Above a robot's elbow gearbox the cable harness ends and its leads fan out; this part holds the harness's end, roofs the leads and carries an air outlet, in coolant mist; 1000 are needed a year. Heights and forward distances count from the elbow axis, sideways ones from the gearbox's middle: M6 threads sit on both flanks, 138 mm out, 290 mm up, at 136 and 166 mm forward. The gearbox's top is 350 mm up; the leads cross it side by side, from 105 to 159 mm forward, and need the space to 367 mm; the clamp for the 40 mm harness hangs 218 mm forward and 88 mm to the right, on M5 screws 62 mm apart across, and the M16 air union sits on the left flank, 164 mm forward and 349 mm up.

Threads on both flanks suggest a bridge. One 3 mm sheet of S355, folded down 90° on each side, stands over the gearbox like a staple. It is much stiffer against the harness's pull than a bracket from one side.

The roof's underside lies 370 mm up, 3 mm above the leads. Each leg reaches down past its two screws, and its inside faces are 275.5 mm apart, to fit the flanks.

The roof isn't the same width throughout. On the left, where it only meets the leg with the air union, it is 82 mm wide. On the right it grows to 135 mm, so that the clamp at 218 mm has metal round it. The clamp hangs underneath, with its nuts on top where a spanner reaches them.

The roof reaches 20 mm further back than the legs. If it ended level with them, 120 mm forward, the rearmost lead, at 105 to 111 mm, would lie in the open, and the next, at 112.5 to 121.5 mm, almost wholly so. Between the legs its rear edge is therefore 100 mm forward, 5 mm behind the rearmost lead. It steps in to the legs' 120 mm at 125 mm out on each side, just short of the folds, so that they bend freely.

It is laser-cut and bent, then tumbled to take the edges off before the leads touch it, and powder-coated all over.

CAD program (OpenSCAD, mm):

```openscad
// Harness hood, drawn upside down: x runs forward from the elbow axis, y to the right from the gearbox's middle, z down from the roof's top, 373 above the elbow axis.

$fn = 96;
eps = 0.01;
far = 2000;

CLEAR_5 = 5.5;
CLEAR_6 = 6.6;

K_FACTOR = 0.38;
SHEET = 3;  // also the inner bend radius
SADDLE_BORE = 40;
SADDLE_EARS = 22;

HOOD_BEND = 138;
HOOD_SPOTS = [[136, 218], [166, 218]];
HOOD_AIR = [164, -159];
HOOD_SADDLE = [218, 88];
// between the legs the roof reaches back over the rearmost lead, at 105; the steps stay clear of the bends
HOOD = [
    [120, -232, 6], [182, -232, 6], [182, -100, 20], [235, 0, 40],
    [235, 148], [294, 180, 8], [280, 209, 6], [241, 176, 10],
    [146, 173, 6], [184, 212, 8], [180, 232, 5], [120, 232, 5],
    [120, 125, 5], [100, 125, 8], [100, -125, 8], [120, -125, 5]
];
HOOD_BACK = 120;         // rear edge of both legs
HOOD_FRONTS = [235, 182];  // front ends of the right and left bends

allowance = 90 * PI / 180 * SHEET * (1 + K_FACTOR);
bend_start = HOOD_BEND - allowance / 2;
bend_end = HOOD_BEND + allowance / 2;

function unit(v) = v / norm(v);
function xy(c) = [c[0], c[1]];

// The arc of radius r in corner p, between the directions a (back) and b (onward).
function fillet(p, a, b, r) =
    let (
        half = acos(a * b) / 2,
        centre = p + unit(a + b) * r / sin(half),
        start = p + a * r / tan(half) - centre,
        first = atan2(start[1], start[0]),
        sweep = sign(cross(b, a)) * (180 - 2 * half),
        n = ceil(abs(sweep) * $fn / 360)
    )
    [for (k = [0:n]) centre + r * [cos(first + sweep * k / n), sin(first + sweep * k / n)]];

// A face through corners [x, y] or [x, y, radius].
module outline(points) {
    n = len(points);
    polygon([
        for (i = [0:n - 1])
            let (
                p = xy(points[i]),
                a = unit(xy(points[(i + n - 1) % n]) - p),
                b = unit(xy(points[(i + 1) % n]) - p)
            )
            each len(points[i]) < 3 ? [p] : fillet(p, a, b, points[i][2])
    ]);
}

module blank() {
    difference() {
        outline(HOOD);
        for (spot = HOOD_SPOTS, side = [-1, 1])
            translate([spot[0], side * spot[1]]) circle(d = CLEAR_6);
        translate(HOOD_AIR) circle(d = 16.5);
        for (side = [-1, 1])
            translate(HOOD_SADDLE + [0, side * (SADDLE_BORE + SADDLE_EARS) / 2])
                circle(d = CLEAR_5);
    }
}

// Quarter ring from the roof up into the leg, running a little into both.
module bend(width) {
    step = 360 / $fn;
    rotate([90, 0, 90])
        linear_extrude(width)
            polygon([
                [-eps, -2 * SHEET],
                for (a = [-90:step:0]) 2 * SHEET * [cos(a), sin(a)],
                [2 * SHEET, eps],
                [SHEET, eps],
                for (a = [0:-step:-90]) SHEET * [cos(a), sin(a)],
                [-eps, -SHEET]
            ]);
}

// Folds up what lies beyond the bend at +y of the flat blank.
module leg(front) {
    translate([HOOD_BACK, bend_start, 2 * SHEET])
        bend(front - HOOD_BACK);
    translate([0, bend_start + 2 * SHEET, 2 * SHEET])
        rotate([90, 0, 0])
            linear_extrude(SHEET)
                intersection() {
                    translate([0, -bend_end]) children();
                    square(far);
                }
}

union() {
    linear_extrude(SHEET)
        intersection() {
            blank();
            translate([0, -bend_start]) square([far, 2 * bend_start]);
        }
    leg(HOOD_FRONTS[0]) blank();
    mirror([0, 1, 0])
        leg(HOOD_FRONTS[1]) mirror([0, 1]) blank();
}
```
